We need a carrier for the navigation laser on top of a driverless truck, one per truck, 300 a year. It must hold the laser steady while the truck drives.

The only support is a cross tube of 25 mm diameter and 2.5 mm wall, which bends back into its side legs 372 mm to either side of the truck's centre line; the carrier hangs on its underside. Measure forwards from the tube's axis, on the truck's centre line. A round post, 90 mm outside and 84 mm inside, stands on the carrier with its axis 190 mm ahead. Post, laser and top plate weigh 2.1 kg. The laser's cable comes down inside the post, 10 mm behind its axis, with a plug 15 mm across. At 221 mm ahead, the console's upper edge reaches to 9 mm below the tube's underside.

Only 9 mm of height is free over the console, so ribs or a folded edge below are ruled out. A flat plate of 6 mm S235 leaves about 3 mm there, and its stiffness must come from width.

It is 300 mm wide at the tube and narrows to 250 mm at the front. Treated as a cantilever 190 mm long, it gives about 0.05 mm under the 21 N that it carries, and about as much again under its own 3.6 kg. The tube twists as well: the 21 N put 4 N m on it and the plate's weight, centred some 117 mm ahead, another 4 N m. These 8 N m, shared by some 220 mm of free tube on either side, turn it by 0.0005 rad, which lowers the post by about another 0.1 mm. S235 is enough, because stiffness doesn't depend on the grade.

The plate runs 20 mm past the tube's axis, so the tube can be welded along both sides. At the front it ends 265 mm ahead, which leaves a 30 mm margin in front of the post for its seam. A 40 mm hole, centred on the cable 10 mm behind the post's axis, passes the plug and lies wholly inside the post's bore. The outline and hole are laser-cut.

The model, in FreeCAD:

```python
"""Roof plate. y runs backwards from the chassis nose: the tube's axis lies at ROOF_Y, the post's at LASER_Y. z = 0 is the plate's underside."""

import FreeCAD as App
import Part
from FreeCAD import Vector

ROOF_Y = 610
LASER_Y = 420
FRONT = 345
BACK = ROOF_Y + 20
THICKNESS = 6


def upright_edges(shape, y):
    """The plate's upright corner edges at y."""
    return [e for e in shape.Edges
            if abs(e.CenterOfMass.y - y) < 0.01 and abs(e.CenterOfMass.z - THICKNESS / 2) < 0.01]


outline = Part.makePolygon([
    Vector(125, FRONT, 0),
    Vector(150, BACK, 0),
    Vector(-150, BACK, 0),
    Vector(-125, FRONT, 0),
    Vector(125, FRONT, 0),
])
plate = Part.Face(outline).extrude(Vector(0, 0, THICKNESS))
plate = plate.makeFillet(30, upright_edges(plate, FRONT))
plate = plate.makeFillet(10, upright_edges(plate, BACK))
plate = plate.cut(Part.makeCylinder(40 / 2, THICKNESS + 2, Vector(0, LASER_Y + 10, -1)))

result = plate
Part.show(result)
```
